This end piece links a knee damper's rod to an 8 mm pin in the knee head of a leg prosthesis. From the pin's centre, the rod's shoulder seats 14 mm below, with an M8 × 1 stud reaching 8 mm up from there, and at full stroke the damper's wiper rises to 14.7 mm below. The pin lies in a fork 24.4 mm wide, and two plain bushes, 10 mm in outside diameter and 10 mm long, must stand 0.1 mm proud at each side. The rod pushes with 11.3 kN and pulls with 9.4 kN as the joint rocks in a damp, dusty place; 1,000 are needed a year.

Low mass and a pull of 9.4 kN point to 7075-T6, milled from both sides, with the bushes' seat bored through.

The barrel round the pin is 24 mm wide. With the bushes 0.1 mm proud it measures 24.2 mm in the 24.4 mm fork, and the bushes touch the fork before the aluminium can. Its outside is 15 mm, which leaves 2.5 mm round the 10 mm bore. Two such walls over 24 mm carry the pull at 9,400 / 120 = 78 MPa.

Below the barrel the eye narrows to a 16 mm block, with its lower side edges bevelled. Its foot is flat, 14 mm below the pin, so the rod's shoulder seats squarely and the wiper still clears it by 0.7 mm at full stroke.

The M8 × 1 thread runs up from the foot into the bore, which gives it 9 mm, 1 mm more than the stud.

The model, in build123d:

```python
"""Rod eye."""

import math
from build123d import *

PIN_D = 8
ROD_THREAD = 8
EYE_HALF, EYE_R, EYE_DROP, EYE_BLOCK = 12, 7.5, 14, 8
CUT, COMMON = Mode.SUBTRACT, Mode.INTERSECT


def outline(points, plane=Plane.XY):
    """A face through the corners (u, v); a third number rounds that corner."""
    at, corners = [Vector(*p[:2]) for p in points], []
    for k, p in enumerate(points):
        if len(p) < 3 or not p[2]:
            corners.append([at[k]])
            continue
        a, b = (at[k - 1] - at[k]).normalized(), (at[(k + 1) % len(at)] - at[k]).normalized()
        half = math.acos(a.dot(b)) / 2
        leg = p[2] / math.tan(half)
        corners.append([at[k] + a * leg, at[k] + (a + b).normalized() * (p[2] / math.sin(half) - p[2]), at[k] + b * leg])
    edges = []
    for this, following in zip(corners, corners[1:] + corners[:1]):
        if len(this) == 3:
            edges.append(Edge.make_three_point_arc(*this))
        if (this[-1] - following[0]).length > 1e-6:
            edges.append(Edge.make_line(this[-1], following[0]))
    face = Face(Wire(edges))
    return plane.from_local_coords(face if face.normal_at().Z > 0 else -face)


def mirrored(points):
    """The corners of a right half, followed by those of the left."""
    return [*points, *[(-p[0], *p[1:]) for p in reversed(points) if p[0]]]


def prism(points, plane, start, end):
    """The outline drawn out along the plane's normal."""
    return Solid.extrude(outline(points, plane.offset(start)), plane.z_dir * (end - start))


def peg(d, length, at, along=(0, 0, 1)):
    return Solid.make_cylinder(d / 2, length, Plane(at, z_dir=along))


EYE_SIDE = [(-EYE_R - 1.6, EYE_R - 0.1, EYE_R), (-EYE_R - 1.6, -EYE_DROP + 3, 3), (-7, -EYE_DROP), (6.5, -EYE_DROP), (6.5, 0), (0, EYE_R - 0.1)]
EYE_BEVEL = 4
EYE_REAR = mirrored([(EYE_BLOCK - EYE_BEVEL * math.tan(math.radians(30)), -EYE_DROP), (EYE_BLOCK, EYE_BEVEL - EYE_DROP), (EYE_BLOCK, 20)])

with BuildPart() as eye:
    add(prism(EYE_SIDE, Plane.YZ, -EYE_BLOCK, EYE_BLOCK))
    add(prism(EYE_REAR, Plane.XZ, -20, 20), mode=COMMON)
    add(peg(2 * EYE_R, 2 * EYE_HALF, (-EYE_HALF, 0, 0), (1, 0, 0)))
    add([peg(PIN_D + 2, 30, (-15, 0, 0), (1, 0, 0)), peg(ROD_THREAD, EYE_DROP, (0, 0, -EYE_DROP))], mode=CUT)

result = eye.part
```
